Two cables meet a servo motor's leads in this housing, which sits on a flat pad under flood coolant and is closed by a matching hollow lid. From the middle of the pad's four screw holes, which lies 34 mm from the pad's minus end: a 26 mm wire opening at the centre; four No. 10 screws on a 47 mm square, passing through lid and housing; two M4 lid screws on the centre line at -43 and +29 mm. The cables leave toward the minus side through M12 x 1.5 glands with 15 mm threads, 17.3 mm over the corners, one with a 19 mm conduit socket, and the supply's earth wire ends in an M4 ring; 1,200 a year.

At 1,200 a year a pattern pays and a die hardly would, so I sand cast it in A356, mill the faces, drill, tap and powder coat it. The threads and a 10 mm spot round the earth thread on the floor are masked from the powder, which would clog the threads and insulate the earth ring from the box. The rim is the widest part, with 1.5° of draft outside and 2° inside.

The glands decide the end wall. Their 15 mm threads need depth, so the wall is 18 mm thick there. They sit 20 mm apart, which keeps the conduit socket clear of its neighbour, and 9 mm up in a height of 17 mm, leaving 3 mm of metal below the thread and 2 mm above.

The room inside is stepped round the four screws, so that they pass through solid corners outside the sealed space. The floor is 6 mm, with a 26 mm hole for the leads. An M4 earth thread goes right through it, and the joint under the box covers its lower end.

The model, in build123d:

```python
"""Junction box."""

from collections import namedtuple
from build123d import *

Thread = namedtuple("Thread", "d pitch drill")
M4 = Thread(4, 0.7, 3.3)
GLAND_THREAD = Thread(12, 1.5, 10.5)
CLEAR_10 = 5.5
STOCK = 2.5
CASE_DRAFT = 2
WIRE_HOLE_D = 26
BOX_H = 17
BOX_FLOOR = 6
BOX_PITCH = 47
BOX = [(36, 32.5, 4), (-31, 32.5, 4), (-57, 21, 3)]
BOX_ROOM = [(23, 17, 3), (17, 17, 2.5), (17, 27, 4), (-17, 27, 4), (-17, 17, 4), (-37, 17, 4)]
LID_SCREWS, GLAND_X, GLAND_PITCH, GLAND_Z, GLAND_L = [(-43, 0), (29, 0)], -55, 20, 9, 15
EARTH_AT = (8, 20.5, BOX_FLOOR)
X = Vector(1, 0, 0)
Z = Vector(0, 0, 1)
Tapped = namedtuple("Tapped", "places way thread length depth")
LID_TAPS = Tapped([(x, y, BOX_H) for x, y in LID_SCREWS], -Z, M4, 9, 11)
GLAND_TAPS = Tapped([(GLAND_X, k * GLAND_PITCH / 2, GLAND_Z) for k in (1, -1)], X, GLAND_THREAD, GLAND_L + 2.5, 21)
EARTH_TAP = Tapped([EARTH_AT], -Z, M4, 7.5, 9)


def outline(points, plane=Plane.XY):
    """A sketch through corners (u, v) or (u, v, radius)."""
    with BuildSketch(plane) as sketch:
        with BuildLine():
            Polyline([p[:2] for p in points], close=True)
        make_face()
        for u, v, radius in (p for p in points if len(p) == 3):
            fillet(sketch.vertices().sort_by_distance((u, v, 0))[0], radius)
    return sketch.sketch


def both_edges(half):
    return half + [(u, -v, r) for u, v, r in reversed(half)]


def drafted(points, origin, across, way, length, angle, mode=Mode.ADD):
    """An outline, u along across, drawn along way with draft."""
    with BuildPart() as prism:
        with BuildSketch():
            add(outline(points))
        extrude(amount=length, taper=angle)
    add(Plane(origin, across, way) * prism.part, mode=mode)


def turned(*points, plane=Plane.XZ):
    """Revolves a half section through corners (diameter, z) or (diameter, z, chamfer)."""
    with BuildSketch(plane) as section:
        add(outline([(p[0] / 2, p[1]) for p in points]))
        for d, z, size in (p for p in points if len(p) == 3):
            chamfer(section.vertices().sort_by_distance((d / 2, z, 0))[0], size)
    revolve(section.sketch, Axis(plane.origin, plane.y_dir))


def tapped(*taps):
    for tap in taps:
        (d, _, core), length, depth = tap[2:]
        with BuildPart() as hole:
            turned((0, 0), (d, 0), (d, length), (core, length), (core, depth), (0, depth + 0.18 * core))
        with Locations([Plane(place, z_dir=tap.way) for place in tap.places]):
            add(hole.part, mode=Mode.SUBTRACT)


def box_blank(stock=0, under=0):
    """Either half of the junction box, open side up."""
    rim = BOX_H + stock
    with BuildPart() as blank:
        drafted(both_edges(BOX), Z * rim, X, -Z, rim + under, 1.5)
        drafted(both_edges(BOX_ROOM), Z * rim, X, -Z, rim - BOX_FLOOR, CASE_DRAFT, Mode.SUBTRACT)
        fillet([e for z in (-under, BOX_FLOOR) for e in blank.edges().filter_by_position(Axis.Z, z - 0.1, z + 0.1)], 1.5)
    return blank.part


with BuildPart() as box:
    add(box_blank(under=STOCK))
    split(bisect_by=Plane.XY)
    split(bisect_by=Plane.YZ.offset(GLAND_X))
    Hole(WIRE_HOLE_D / 2)
    with GridLocations(BOX_PITCH, BOX_PITCH, 2, 2):
        Hole(CLEAR_10 / 2)
    tapped(LID_TAPS, GLAND_TAPS, EARTH_TAP)

result = box.part
```
